The camera on a robot's wrist needs a housing over it. Take the centre of its mounting plate as the datum, x toward the tool, z away from the plate.

The plate is 106 × 58 mm with 16 mm corners. A foam gasket on it, 3 mm thick, should be squeezed to 2. Two M3 pillars at x = −11, y = ±14.5 end at z = 35. The camera fills x = 9 to 41, is 30 mm wide and 31 high. Its lens looks along x, 15.5 mm above the plate, with its front at x = 48.5. A round glass, 21.9 mm across and 2 thick, is to be glued in before it.

People work close by, cartons brush past, and the hall is dusty. It should weigh little. We build 400 a year.

The cover has to be light, closed and free of sharp edges near people. It is one moulded shell in PC-ABS with a 2.5 mm wall, 106 × 58 mm at the plate to match it. Its roof lies 37.5 mm above the plate, and the shell itself is 35.5 mm high. The corners have 16 mm radii, the top edge 10 mm, and the sides 2° of draft.

The rim ends 2 mm above the plate, which gives the gasket its squeeze. The roof rests on the two pillars at 35 mm, so tightening the M3 screws can't crush gasket or shell.

Toward the lens, the roof and both sides step in by 2 mm. The inside is still 33 mm high there, 2 mm above the camera. Hands and cartons can meet the outer edges of this step, across the roof and down and along both sides, and left sharp they could scratch. They are rounded to 1 mm, fading out with the ledges toward the end wall. Where the step turns from going down a side to running along it, its inner corner has a 2 mm radius, so the rounding runs on without a break.

The Ø22 window hole lies in the end wall, across the direction in which the mould opens. It is drilled afterwards, which saves a slide in a tool that makes only 400 a year.

CAD program (CadQuery, mm):

```python
"""Camera cover."""

import cadquery as cq

CLEAR = {3: 3.4, 4: 4.5, 5: 5.5, 6: 6.6, 8: 9, 10: 11, 16: 17.5}
CAP_WALL = 2.5
GASKET_GAP = 2
POD, POD_Z, POD_CORNER, POD_EDGE = (106, 58, 37.5), -51, 16, 10
POD_STEP, POD_CREASE, POD_LEDGE = 2, (-5, 0), 12
POD_ROUND, POD_BEND = 1, 2  # radii of the step's outer edges, and of its inner corner over each ledge
POD_PAD_Z = -40
POD_PILLARS = 29
CAMERA = (32, 30, 31)
WINDOW_D = 22

PAD_X = POD_Z - POD_PAD_Z
POD_PILLAR_PLACES = [(PAD_X, -POD_PILLARS / 2), (PAD_X, POD_PILLARS / 2)]
WINDOW_PLACE = (POD[0] / 2, 0, CAMERA[2] / 2)


def pod_block(wall, step):
    outline = (
        cq.Sketch()
        .rect(POD[0] - 2 * wall, POD[1] - 2 * (wall + step))
        .vertices()
        .fillet(POD_CORNER - wall)
    )
    return (
        cq.Workplane("XY")
        .placeSketch(outline)
        .extrude(POD[2] - wall - step, taper=2)
        .faces(">Z")
        .edges()
        .fillet(POD_EDGE - wall)
    )


def pod_body(wall):
    """Toward the lens the face and both sides step in, which leaves a crease round the pod and a ledge along each side."""
    (start, end), ledge = (x - wall for x in POD_CREASE), POD_LEDGE - wall
    profile = (
        cq.Sketch()
        .polygon([(start, POD[2]), (end, ledge), (POD[0], ledge), (POD[0], POD[2]), (start, POD[2])])
        .vertices(cq.selectors.NearestToPointSelector((end, ledge, 0)))
        .fillet(POD_BEND)
    )
    cut = cq.Workplane("XZ").placeSketch(profile).extrude(POD[1], both=True)
    body = pod_block(wall, 0).cut(cut)
    if not wall:  # from the roof the rounding follows the whole edge; the narrower block then covers it at the end wall
        body = body.edges(cq.selectors.NearestToPointSelector((start, 0, POD[2]))).fillet(POD_ROUND)
    return body.union(pod_block(wall, POD_STEP))


below = cq.Workplane("XY").box(2 * POD[0], 2 * POD[1], 2 * GASKET_GAP)
pillar_holes = (
    cq.Workplane("XY", origin=(0, 0, POD[2]))
    .pushPoints(POD_PILLAR_PLACES)
    .circle(CLEAR[3] / 2)
    .extrude(-CAP_WALL)
)
window = cq.Workplane("YZ", origin=WINDOW_PLACE).circle(WINDOW_D / 2).extrude(-5)

cover = pod_body(0).cut(pod_body(CAP_WALL)).cut(below).cut(pillar_holes).cut(window)

result = cover
```
